Needed: the plate on which a 384 × 268 × 0.5 mm laptop deck lies while its edge is milled. Datum: plate centre; x, y in mm.

- The deck must overhang by at least 1 mm all round and be backed as widely as possible elsewhere.
- Clamp studs, 12 in diameter, at (−162, 15), (−12, 95), (12, −80), (144, 15), (166, −80). Their flanges, 26 across, rise with their screw heads to 12 above the carrier below. Each stud has a wiper, 18 in diameter and 5 high, pressed in from above.
- Pins with collars, from below: 16 mm at (−161.25, −80) and (127.5, −80); 10 mm at (±84.25, −80). Collars are 3 wider than their pins and 3 high.
- An 8 mm sensor looks up at (0, 15).
- Carrier: M6 at (±172, ±110), (±57, 110), (±57, −88); 8 mm dowels standing 12 high at (−115, 122), (115, −122).
- Clamping 3.7 kN; coolant, chips, constant loading.
- 50 a year.

A flat face supports a thin deck best, so the top has only the holes it must have. At 381 × 265 mm the plate leaves 1.5 mm of deck overhanging on every side.

The thickness follows from the clamps. Each flange needs a 30 mm pocket 13 mm deep from below, and each wiper a seat 5.2 mm deep from above. In 20 mm that leaves a 1.8 mm web, which has only the wiper to hold.

The pins go in from below, with their collars in recesses 3.5 mm deep. The carrier then closes the recesses, so no pin can work out. The dowel holes are blind for the same reason. They are 8.05 mm, so the nest lifts off by hand.

M6 heads sit in counterbores 8 mm deep, below the deck. The plate is milled from 6061-T6 and hard anodised against the wear of constant loading, with its fits masked.

The part in build123d (millimetres):

```python
"""Nest plate. Its face is flat, and backs the deck at the rim, under the key webs and round every stud."""

from build123d import *

EDGE = 1
LEAD_IN = 0.5
PLAY = 0.05  # added to the dowel hole's diameter
CLEAR = {3: 3.4, 4: 4.5, 5: 5.5, 6: 6.6, 8: 9, 10: 11, 12: 13.5}
COUNTERBORE = {4: (8, 5.5), 5: (9, 6), 6: (11, 8), 8: (13.5, 11), 10: (17.5, 11)}
REAM_STOCK, REAM_PAST = 0.2, 1  # the drill before a reamer is smaller, and goes deeper
NEST_W, NEST_T, UPPER_R = 381, 20, 5
NEST_D = 265
KEY_W = 16
KEY_PITCH = 19.25
KEY_COLUMNS = range(-9, 9)
KEY_ROWS = [15 - 19 * row for row in range(6)]
TOUCHPAD_CLAMP_Y = 95
CLAMPS = [(-162, KEY_ROWS[0], 0), (-12, TOUCHPAD_CLAMP_Y, 0), (12, KEY_ROWS[-1], 180), (144, KEY_ROWS[0], 0), (166, KEY_ROWS[-1], 180)]
AXES = [(x, y) for x, y, _ in CLAMPS]
KEY_X = {column: AXES[2][0] + column * KEY_PITCH for column in KEY_COLUMNS}
ROD_HOLE = 30
FLANGE_ROOM = 13
HEAD_HOLE = 13
WIPER_D = 18
WIPER_SEAT_H = 5.2
GUIDES = [(side * KEY_X[-5], KEY_ROWS[-1]) for side in (1, -1)]  # through a key's opening and the backspace's
GUIDE_D = 10
LOCATORS = [(KEY_X[column], KEY_ROWS[-1]) for column in (-9, 6)]  # round and diamond, in two key openings
LOCATOR_D = KEY_W
SINK = 4
SINK_H = 3.5
PIN_GRIP = NEST_T - SINK_H
DOWELS = [(-115, 122), (115, -122)]
DOWEL_D = 8
DOWEL_L = 24
DOWEL_IN = 12
DOWEL_SLIP = DOWEL_D + PLAY
DOWEL_ROOM = DOWEL_L - DOWEL_IN + 1
NEST_SCREWS = [(x, y) for x in (-172, 172) for y in (-110, 110)] + [(x, y) for x in (-57, 57) for y in (-88, 110)]
SENSOR_AT = (0, KEY_ROWS[0])
SENSOR_HOLE = 8.5
TOP = (Align.CENTER, Align.CENTER, Align.MAX)


def from_above(places, z):
    return Locations(*[Location((x, y, z)) for x, y in places])


def from_below(places, z=0):
    return Locations(*[Location((x, y, z), (180, 0, 0)) for x, y in places])


def screw_hole(size, depth):
    CounterBoreHole(CLEAR[size] / 2, COUNTERBORE[size][0] / 2, COUNTERBORE[size][1], depth)


def seat_hole(d, depth):
    Hole(d / 2, depth)
    Cone(d / 2, d / 2 + LEAD_IN, LEAD_IN, align=TOP, mode=Mode.SUBTRACT)


def reamed_hole(d, depth):
    seat_hole(d, depth)
    Hole((d - REAM_STOCK) / 2, depth + REAM_PAST)


with BuildPart() as nest:
    with BuildSketch():
        RectangleRounded(NEST_W, NEST_D, UPPER_R)
    extrude(amount=NEST_T)
    chamfer(nest.edges().group_by(Axis.Z)[0], EDGE)
    chamfer(nest.edges().group_by(Axis.Z)[-1], LEAD_IN)
    with from_below(AXES):
        CounterBoreHole(HEAD_HOLE / 2, ROD_HOLE / 2, FLANGE_ROOM, NEST_T)
    with from_above(AXES, NEST_T):
        seat_hole(WIPER_D, WIPER_SEAT_H)
    with from_above([SENSOR_AT], NEST_T):
        Hole(SENSOR_HOLE / 2, NEST_T)
    with from_above(NEST_SCREWS, NEST_T):
        screw_hole(6, NEST_T)
    with from_below(DOWELS):
        reamed_hole(DOWEL_SLIP, DOWEL_ROOM)  # blind, so that the dowels are shut in
    # The pins are pressed in from below, and the carrier shuts in their collars
    for places, d in ((GUIDES, GUIDE_D), (LOCATORS, LOCATOR_D)):
        with from_below(places):
            Hole((d + SINK) / 2, SINK_H)
        with from_below(places, SINK_H):
            seat_hole(d, PIN_GRIP)

result = nest.part
```
